An air-jet loom blows four weft yarns along one line. Two sets of four nozzles stand one behind the other, one fixed and one on the swinging sley; this part holds a set. Sizes are in mm from the weft line, x along the flight, y to the rear.
- Seat: flat, 53 below the line, with M6 threads at x ±23, y −6. On the sley it is two lands, y −19 to 2 and y 24 to 32, with a groove between.
- Nozzles: bodies 16.03 in diameter. Their tubes, 5 in diameter, end at x 122, each centred within 5 of the line and not touching.
- Hose nipples 8 across stand on the bodies at x −16.
- Four nozzles weigh 0.4 kg. The sley swings them through 79, 771 times a minute.
- Lint and damp, warm air.
- 800 a year.

Four bodies 16 thick must send their yarns out within 5 mm of one line. The bores therefore stand 21 apart, up and across, and lean inward 3.6° each way. At x 122 the tubes are 5.7 apart, which leaves 0.7 between them, and each is 4 from the line.

I mill the block from aluminium 6061-T6, because half of these blocks swing with the sley. The slanted bores are reamed to 16 in a jig, so the bodies press in.

The upright is 25 thick. Its back stops at x −10, clear of the hose nipples. At its front the converging bores still have 3.1 of wall between them.

The foot is 8 thick and runs back to y 30, so it bridges the groove and rests on the rear land too. Taken as harmonic, the swing loads the upright with 0.4 kg x 0.0395 m x (80.7 rad/s)² = 103 N. On a 45 lever, its 25 x 48 root sees 0.5 MPa.

The part in OpenSCAD (millimetres):

```openscad
// Nozzle block.

$fn = 96;
eps = 0.01;

SIDES = [-1, 1];
WARP_LINE = 920;
ROCK = [400, 735];
RAIL_TOP = 132;
WEFT_LINE = -6;
CHANNEL = WARP_LINE - ROCK[1];  // the weft line's height above the sley's pivot
RAIL_SCREWS = -12;
NOZZLE_SPREAD = 10.5;
NOZZLE_TILT = 3.6;
NOZZLE_FEET = [for (s = SIDES) [s * 23, RAIL_SCREWS - WEFT_LINE]];
NOZZLE_FOOT_T = 8;
NOZZLE_D = 16;
CLEAR_M6 = 6.6;

foot = RAIL_TOP - CHANNEL;
half_width = 24;
top = 24;
corner_r = 10;

module upright() {
    translate([-10, 0, 0])
        rotate([90, 0, 90])
            linear_extrude(25)
                hull() {
                    translate([-half_width, foot])
                        square([2 * half_width, top - corner_r - foot]);
                    for (s = SIDES)
                        translate([s * (half_width - corner_r), top - corner_r])
                            circle(corner_r);
                }
}

// Four nozzles aim at one point; the origin lies on the weft line.
module nozzle_seats() {
    for (a = SIDES, b = SIDES)
        translate([0, a * NOZZLE_SPREAD, b * NOZZLE_SPREAD])
            rotate([0, b * NOZZLE_TILT, 0])
                rotate([0, 0, -a * NOZZLE_TILT])
                    rotate([0, 90, 0])
                        cylinder(d = NOZZLE_D, h = 40, center = true);
}

difference() {
    union() {
        upright();
        translate([-30, -half_width, foot])
            cube([60, 54, NOZZLE_FOOT_T]);
    }
    nozzle_seats();
    for (p = NOZZLE_FEET)
        translate([p[0], p[1], foot - eps])
            cylinder(d = CLEAR_M6, h = NOZZLE_FOOT_T + 2 * eps);
}
```
